A cowl of 1.52 mm steel sheet arches over the front of an alternator, and its front edge is free: the nearest bolts hold it 59 mm further back, so this part must stiffen that edge against the shaking of an engine at 1,800 rpm. From the shaft axis, the cowl's outer face rises 239 mm out on each side, from 5 mm below to 22 mm above the axis, slopes to a point 130 mm out and 212 mm up, and crosses flat between; its bends have an outside radius of 3.5 mm. Lower panels lie against the inside of its feet up to 19 mm above the axis, an opening in its top begins 38 mm behind the edge, and 400 parts are needed a year.

Doubling the sheet along the edge stiffens it without another bracket. Where the welds make both layers act as one, the thickness goes from 1.52 to 3.04 mm and the bending stiffness rises 2³ = 8 times.

- **Material and process:** 1.52 mm DC01, as thick as the cowl, laser-cut and folded, then spot-welded on and coated with the cowl.
- **Outside, not inside:** the lower panels already lie against the inside of the cowl's feet, and a strip there would hold them off.
- **Width, 16 mm:** enough for a sound row of spot welds along its middle. Handbooks ask for an overlap of about 16 mm in sheet this thick, so that the molten spot doesn't burst out at the edge. A strip of 12 mm would miss that by 4 mm. At 16 mm it still ends 22 mm short of the opening in the top.
- **Bends:** four, with an inside radius of 2 mm. That is tighter than the cowl's 3.5 mm outside, so the strip lies flat on the straight runs and leaves a small gap at the corners.
- **Length:** it follows the cowl from foot to foot, so no part of the edge stays single.

The model, in build123d:

```python
"""Cowl strip."""

from math import radians, sin, tan
from build123d import *

PANEL_T = 1.52
BAR_Y = 236
CLAD_X = 254
COWL_STRIP_W = 16  # the overlap that a row of spot welds needs
KNEE_Z = -6
COWL_TOP = (130, 212)
X, Y, Z = Vector(1, 0, 0), Vector(0, 1, 0), Vector(0, 0, 1)
WAYS = {"x": X, "y": Y, "z": Z}


def across(axis, at):
    return {"x": Plane.YZ.offset(at), "y": Plane.XZ.offset(-at), "z": Plane.XY.offset(at)}[axis]


def blended(points, radii, close=False):
    """A line through points, with a tangent arc at each corner that has a radius."""
    points, spans = [Vector(p) for p in points], []
    for k, (p, r) in enumerate(zip(points, radii)):
        if r and (close or 0 < k < len(points) - 1):
            a, b = (points[k - 1] - p).normalized(), (points[(k + 1) % len(points)] - p).normalized()
            half = radians(a.get_angle(b)) / 2
            spans.append((p + a * (r / tan(half)), p + (a + b).normalized() * (r / sin(half) - r), p + b * (r / tan(half))))
        else:
            spans.append((p,))
    edges = []
    for k, span in enumerate(spans):
        if len(span) == 3:
            edges.append(Edge.make_three_point_arc(*span))
        onward = spans[(k + 1) % len(spans)][0]
        if (close or k < len(spans) - 1) and (onward - span[-1]).length > 1e-6:
            edges.append(Edge.make_line(span[-1], onward))
    return Wire(edges)


def outline(*points):
    """A sketch from corners (u, v) or (u, v, radius)."""
    return Sketch([Face(blended([p[:2] for p in points], [p[2] if len(p) > 2 else 0 for p in points], close=True))])


def pad(axis, span, sketch, mode=Mode.ADD):
    """Extrudes a sketch over a span of an axis, or of a plane's normal."""
    low, high = sorted(span)
    plane, way = (axis.offset(low), axis.z_dir) if isinstance(axis, Plane) else (across(axis, low), WAYS[axis])
    return extrude(plane * sketch, high - low, dir=way, mode=mode)


def fold(axis, span, line, t, r=None):
    """Folded sheet: line is one of its faces, the metal lies to the left of it (to the right if t is negative)."""
    r = r or bend_radius(abs(t))
    points = [Vector(p) for p in line]
    lefts = [Z.cross(b - a).normalized() for a, b in zip(points, points[1:])]
    face, back = [], []
    for p, a, b in zip(points, [lefts[0], *lefts], [*lefts, lefts[-1]]):
        q, bend = p + (a + b) * (t / (1 + a.dot(b))), a.cross(b).Z * t
        radii = (0, 0) if abs(bend) < 1e-9 else (r + abs(t), r) if bend > 0 else (r, r + abs(t))
        face.append((p.X, p.Y, radii[0]))
        back.append((q.X, q.Y, radii[1]))
    pad(axis, span, outline(*face, *reversed(back)))


def bend_radius(t):
    return 2 if t < 2 else 4 if t < 4 else 6 if t < 6 else 10


def cowl_line():
    half = [(BAR_Y + 2 * PANEL_T, KNEE_Z + 1), (BAR_Y + 2 * PANEL_T, 22), COWL_TOP]
    return [*half, *[(-y, z) for y, z in reversed(half)]]


with BuildPart() as p:
    fold("x", (CLAD_X, CLAD_X + COWL_STRIP_W), cowl_line(), -PANEL_T)

result = p.part
```
